The pan unit of a drone's camera turret is a round housing with a motor inside. This part closes its top and guides the shaft's upper bearing. Heights are from the housing's top face.

- Housing: 49.95 mm outside, 40.05 mm bore, three M2 threads on a 44.6 mm circle.
- Bearing: 26 mm outside, from -2 to +3 mm. Its outer ring must slide, as a wave washer above it (25.6 × 21.4 mm, 1.4 high when fitted) preloads it with 40 N.
- A 19.8 mm spacer turns with the shaft above the bearing. A circlip at +8 mm must be reached with pliers, and a 24 mm magnet turns above it.
- An encoder board, 49.8 mm across, lies at +15 mm under the same screws.
- The motor's coils end at -4.4 mm; their lead comes up 16.5 mm from the axis.
- Damp, salty air; 200 a year.

Bearing alignment decides this part: spigot and bearing seat are turned in one chucking from 6061-T6 bar, so both share an axis.

A 40 mm spigot, 3 mm long, centres it in the housing and ends 1.4 mm above the coils. The seat is 26.02 mm, 0.02 over the bearing, so the ring slides under the 40 N. It is 7.4 mm deep: from the spigot's end past the bearing, plus the washer's 1.4 mm. A 1 mm lip with a 22 mm hole backs the washer and clears the turning spacer by 1.1 mm.

Above the lip the bore opens to 39.6 mm, so that pliers reach the circlip and the magnet turns freely. The remaining rim is 5.1 mm thick and just takes the three 2.2 mm screw holes. Its top, 15 mm above the housing, carries the board.

A 4 mm hole lets the lead up between bearing seat and spigot, with 1.5 mm of wall on each side.

CAD program (CadQuery, mm):

```python
"""Pan cap, as it stands in the turret: the housing's top face is at z = 92."""

import cadquery as cq

LEAD_IN = 0.3
CLEAR = {2: 2.2, 2.5: 2.7, 3: 3.4, 4: 4.5}  # clearance holes
PAN_CUP_FROM = 60.5
PAN_CUP = [(54, 1.5), (49.95, 30)]
PAN_SLIDE = 26.02
WAVE_FITTED = 1.4
PAN_CAP_FROM, PAN_CAP, PAN_CAP_BORE, PAN_CAP_PCD = 89, [(40, 3), (49.8, 15)], [(PAN_SLIDE, 6 + WAVE_FITTED), (22, 1), (39.6, 9.6)], 44.6
PAN_LEAD_R, PAN_LEAD_D = 16.5, 4
PAN_BOARD_Z = 107


def stepped(z, steps, way=1):
    """Radius and height along a stepped shaft (way 1) or bore (way -1), with a lead-in on each proud corner; grooves keep square edges."""
    points, grooves = [], [k for k in range(1, len(steps) - 1) if way > 0 and steps[k - 1][0] == steps[k + 1][0] > steps[k][0]]
    for k, (d, length) in enumerate(steps):
        r, edge = d / 2, min(LEAD_IN, length / 3)
        first, last = (not 0 <= n < len(steps) or ((d - steps[n][0]) * way > 1 and n not in grooves) for n in (k - 1, k + 1))
        points += [(r - way * edge, z), (r, z + edge)] if first else [(r, z)]
        z += length
        points += [(r, z - edge), (r - way * edge, z)] if last else [(r, z)]
    return points


def turned(outside, bore):
    return cq.Workplane("XZ").polyline([*outside, *reversed(bore)]).close().revolve(360, (0, 0, 0), (0, 1, 0))


PAN_CUP_TOP = PAN_CUP_FROM + sum(length for _, length in PAN_CUP)

cap = (
    turned(stepped(PAN_CAP_FROM, PAN_CAP), stepped(PAN_CAP_FROM, PAN_CAP_BORE, -1))
    .copyWorkplane(cq.Workplane("XY", origin=(0, 0, PAN_BOARD_Z)))
    .polarArray(PAN_CAP_PCD / 2, 0, 360, 3)
    .hole(CLEAR[2], PAN_BOARD_Z - PAN_CUP_TOP)
    .pushPoints([(-PAN_LEAD_R, 0)])
    .hole(PAN_LEAD_D, PAN_BOARD_Z - PAN_CAP_FROM)
)

result = cap
```
